The top of a robot's tail needs a removable cover that keeps rain off the electronics. Measure from the centre line and the rear edge of the deck, which overhangs the front of the tail. The tail is 206 mm wide and ends 309 mm behind, where a 25 mm square mast stands against it at +20 mm. Rail nuts M6 lie at ±75 mm, 148 and 279 mm behind. The deck's underside, 4 mm above the rails, carries 10 mm wide foam to be squeezed to 2 mm: it crosses the tail at the deck's edge, runs forward at 95 to 105 mm each side, and turns outward 37 to 47 mm ahead of that edge, onto side covers that begin at ±120 mm. A radio receiver (+45, 67 behind) and a hose coupling (+50, 167 behind) have M12 necks. With the mast off, and the liquid bottle that stands behind the tail lifted out, the cover must slide out rearward. Quantity: 20 a year.

Sliding out from under a foam band rules out anything that stands up at the front, so the lid is one flat sheet. I use 2 mm DC01, laser-cut, which leaves the foam its 2 mm under the deck.

The front edge follows the foam. The main sheet runs 10 mm under the deck. From its corners two arms reach forward beneath the side runs of the band, then turn outward to ±119.5 mm. That leaves 0.5 mm to the side covers, and the foam bridges the joint. Without these arms the band would hang over open corners.

The sheet is 210 mm wide and ends 2 mm past the tail, so water drips clear of the side and end joints. A notch in the rear edge, 27 mm wide, leaves 1 mm each side of the mast. In the notch the sheet stops 0.5 mm short of the tail's end, so there water does reach the end joint; what seeps in falls into the open wheel bay, behind the electronics.

Four 6.6 mm holes take the rail screws. The two 12.3 mm holes pass the M12 necks, which are held by nuts below.

CAD program (build123d, mm):

```python
"""Tail lid. y runs rearward, and the deck's rear edge lies at y = 293; the lid's underside is at z = 0."""

from functools import cache
from build123d import *

CLEAR = {3: 3.4, 4: 4.5, 5: 5.5, 6: 6.6, 8: 8.5}  # clearance holes; tapped holes stand at the thread's size
NECK_HOLE = 12.3
SPINE_X = 101
MID_Y1 = 256
TAIL_Y = 600
GAUGE = 26
SPINE_HOLE_X = SPINE_X - GAUGE
TAIL_HOLES = (300, 416, 441, 572)
PANEL = 2
LID_LAP = 2
DECK_X = 130
DECK_Y1 = 293
SEAL_W = 10
RECEIVER_AT, COUPLING_AT = (45, 360), (50, 460)  # on the tail's lid
MAST = (25, 2)
MAST_X = 20
CUT = Mode.SUBTRACT
SIDES = (-1, 1)


def grid(xs, ys):
    return [(x, y) for x in xs for y in ys]


def both(v):
    return -v, v


def rounds(points, d):
    """Round holes in the sketch that is being built."""
    with Locations(*points):
        Circle(d / 2, mode=CUT)


def window(xs, ys, r, mode=CUT):
    with Locations((sum(xs) / 2, sum(ys) / 2)):
        RectangleRounded(abs(xs[1] - xs[0]), abs(ys[1] - ys[0]), r, mode=mode)


SKIN_X = SPINE_X + PANEL
TONGUE_X = DECK_X - SEAL_W - 0.5  # between the side covers
SEAL_REAR = (SKIN_X + LID_LAP - SEAL_W, MID_Y1 - SEAL_W)  # the inner corner where the seal steps in to the tail


@cache
def make_tail_lid():
    edge, (x, y) = SKIN_X + LID_LAP, SEAL_REAR
    with BuildPart() as lid:
        with BuildSketch():
            window(both(edge), (DECK_Y1 - SEAL_W, TAIL_Y + PANEL + LID_LAP), 1, Mode.ADD)
            for side in SIDES:  # an arm under each of the seal's corners
                window((side * x, side * TONGUE_X), (y, MID_Y1 + PANEL), 1, Mode.ADD)
                window((side * x, side * edge), (y, DECK_Y1), 1, Mode.ADD)
            rounds(grid(both(SPINE_HOLE_X), TAIL_HOLES[2:]), CLEAR[6])
            rounds([RECEIVER_AT, COUPLING_AT], NECK_HOLE)
            window([MAST_X + x for x in both(MAST[0] / 2 + 1)], (TAIL_Y + PANEL - 0.5, TAIL_Y + MAST[0]), 1)
        extrude(amount=PANEL)
    return lid.part


result = make_tail_lid()
```
